Between a paint machine's work bed and its cabinet walls, something must close the top of the electrical compartment against spilt thinner. Take x from the cabinet's middle and y from its front. The bed fills x -740 to 670 and y 210 to 1,000; a console ends at y 208. Sills 40 mm wide support the closure along both sides and the rear, inside walls at x ±798.5 and y 1,248.5. M6 screws of the hood pass at x ±783, y 450 and 1,150. Cable entries for 44 mm holes stand at (697, 1,166), (712, 720), (-690, 1,150) and (620, 1,150). An energy chain's foot takes two M4 screws at (683, 850) and (719, 850). The bed must not be touched, since it is aligned on its own. Yearly need: 200.

The job is a flat barrier round three sides of a bed, so it is one U-shaped sheet of 2 mm DC01, laser cut without a bend. The bed reaches the console, so no strip is needed in front.

I leave a 2 mm slot all round the bed. The sheet then never pushes on it, and the slot is narrow enough to fill with sealant. The two inner corners have an 8 mm radius. The strips come out 56.5 wide on the left, 126.5 on the right and 246.5 at the rear, and the sheet is welded to the sills below.

Two millimetres is under three turns of an M4 thread, so the chain's two holes are 5.4 mm, for clinch nuts. The hood's screws pass 6.6 mm holes. The four 44 mm entries are plain round holes that take collared grommets. All are cut in the same pass as the outline, so they keep their places to one another.

The part in CadQuery (millimetres):

```python
"""Deck skin."""

import cadquery as cq

SIDES = (-1, 1)
CLEAR = {6: 6.6}
SKIN = 1.5
SHEET = 2
CLINCH_SHANK = {4: 5.4}  # self-clinching nuts, for threads in sheet


def span(size, middle=0):
    return middle - size / 2, middle + size / 2


HALF = 800
DEPTH = 1250
INSIDE, BACK = HALF - SKIN, DEPTH - SKIN
CONSOLE_BACK = 208
MID_X = -35
Y_SPAN = 655
BED_HALF, BED_BACK, BED_GAP = 705, 1000, 2  # it floats 1.5 each way on six M8 screws from below
WALL_BOLT_X = 783
WALL_BOLT_Y = (450, 1150)
CONDUIT_AT, FEED_AT, FEED_HOLE = (697, 1166), (712, 720), 44
MOTOR_FEEDS = [(MID_X + s * Y_SPAN, 1150) for s in SIDES]
CHAIN_TONGUE, CHAIN_HOLES = 30, (-18, 18)
Y_CHAIN_X, Y_CHAIN_BEND, Y_CHAIN_FIXED = 701, 1055, 190


def chain_holes():
    """The screws of the Y chain's fixed end."""
    y = Y_CHAIN_BEND - Y_CHAIN_FIXED - CHAIN_TONGUE / 2
    return [(Y_CHAIN_X + v, y) for v in CHAIN_HOLES]


def deck_opening():
    left, right = span(2 * (BED_HALF + BED_GAP), MID_X)
    back = BED_BACK + BED_GAP
    return (
        cq.Workplane("XY")
        .polyline([(left, CONSOLE_BACK), (right, CONSOLE_BACK), (right, back), (left, back)])
        .close()
        .extrude(-SHEET)
        .edges("|Z and >Y")
        .fillet(8)
    )


front = CONSOLE_BACK + BED_GAP

result = (
    cq.Workplane("XY")
    .moveTo(0, (front + BACK) / 2)
    .rect(2 * INSIDE, BACK - front)
    .extrude(-SHEET)
    .cut(deck_opening())
    .pushPoints([CONDUIT_AT, FEED_AT, *MOTOR_FEEDS])
    .hole(FEED_HOLE)
    .pushPoints(chain_holes())
    .hole(CLINCH_SHANK[4])
    .pushPoints([(s * WALL_BOLT_X, y) for s in SIDES for y in WALL_BOLT_Y])
    .hole(CLEAR[6])
)
```
